- Sets a wheel hub 55 mm further out along its shaft, and is the running surface for the gear case's seal.
- Datum: the face against the bearing, at 0 mm.
- Shaft: 25 mm in diameter, straight through.
- At 0: inner ring of a 6205 bearing, 33.6 mm outside.
- 3 to 10: the lip of a 40 × 52 seal runs on the spacer.
- At 55: the end of the hub's neck, which is 40 mm in diameter and 12 mm long; behind it the hub is 48 mm.
- A neighbouring tyre turns 50 mm from the shaft's axis.
- An M8 screw clamps the stack with about 20 kN. Up to 50 rpm; mud, salt and wash-down.
- Needed: 400 a year.

The seal's lip needs a smooth 40 mm surface that resists rust under road dirt, so the spacer is turned from thick-walled 303 stainless tube. Seal land and bore are cut in one chucking, and the land is then ground true to the bore, which keeps the lip from being worked up and down as the wheel turns.

Bare 303 would be too soft for this land. Under a lip that runs in mud the surface should have about 55 HRC, and 303 stays below 30, so grit would wear a groove and let water into the gear case. The land is therefore hard-chromed, which gives it over 60 HRC: it is turned to 39.9 mm, plated, and ground to 40 mm on a mandrel in the bore, which leaves 0.05 mm of chrome. All but the land is masked in the bath, so that the bore, the end faces and the recess for the hub's neck keep their sizes. The model below shows the land at its ground size.

The land is 14 mm long, 4 mm more than the seal reaches. Behind it the body drops to 35 mm. Its section is π/4 × (35² − 25²) = 471 mm², so 20 kN of clamping gives 42 MPa.

At the outer end a 48 mm collar, 15 mm long, takes the hub's neck in a 40.2 mm recess. The recess is 11.8 mm deep for a 12 mm neck. The hub therefore seats on the inner face at 55 mm, and the collar's rim stays 0.2 mm clear.

The part in build123d (millimetres):

```python
"""Hub spacer. Sets an outboard wheel further out; the hub's neck sits in its collar."""

from build123d import *

STAGGER = 55
HUB_BARREL = 48
HUB_NECK = 40
HUB_NECK_L, SPACER_D, SPACER_COLLAR = 12, 35, 15
GEAR_BORE = 25


def profile(points, plane=Plane.XY):
    """A closed outline. A third number rounds that corner, or chamfers it if negative."""
    with BuildSketch(plane) as sketch:
        with BuildLine():
            Polyline(*[p[:2] for p in points], close=True)
        make_face()
        for x, y, size in (p for p in points if len(p) == 3 and p[2]):
            corner = sketch.vertices().sort_by_distance((x, y, 0))[0]
            fillet(corner, size) if size > 0 else chamfer(corner, -size)
    return sketch.sketch


def turned(*points):
    """Half section of a round piece, from diameters and heights. A third number chamfers that edge, or rounds it if negative."""
    return profile([(p[0] / 2, p[1], -p[2] if len(p) == 3 else 0) for p in points], Plane.XZ)


end = STAGGER + HUB_NECK_L - 0.2
# The seal land, from 0 to 14, is drawn as ground: 40 over 0.05 of hard chrome
with BuildPart() as spacer:
    revolve(turned((GEAR_BORE, 0, 0.5), (HUB_NECK, 0, 1), (HUB_NECK, HUB_NECK_L + 2, 1), (SPACER_D, HUB_NECK_L + 2), (SPACER_D, end - SPACER_COLLAR),
                   (HUB_BARREL, end - SPACER_COLLAR, 1), (HUB_BARREL, end, 0.5), (HUB_NECK + 0.2, end, 0.5), (HUB_NECK + 0.2, STAGGER), (GEAR_BORE, STAGGER, 0.5)), Axis.Z)

result = spacer.part
```
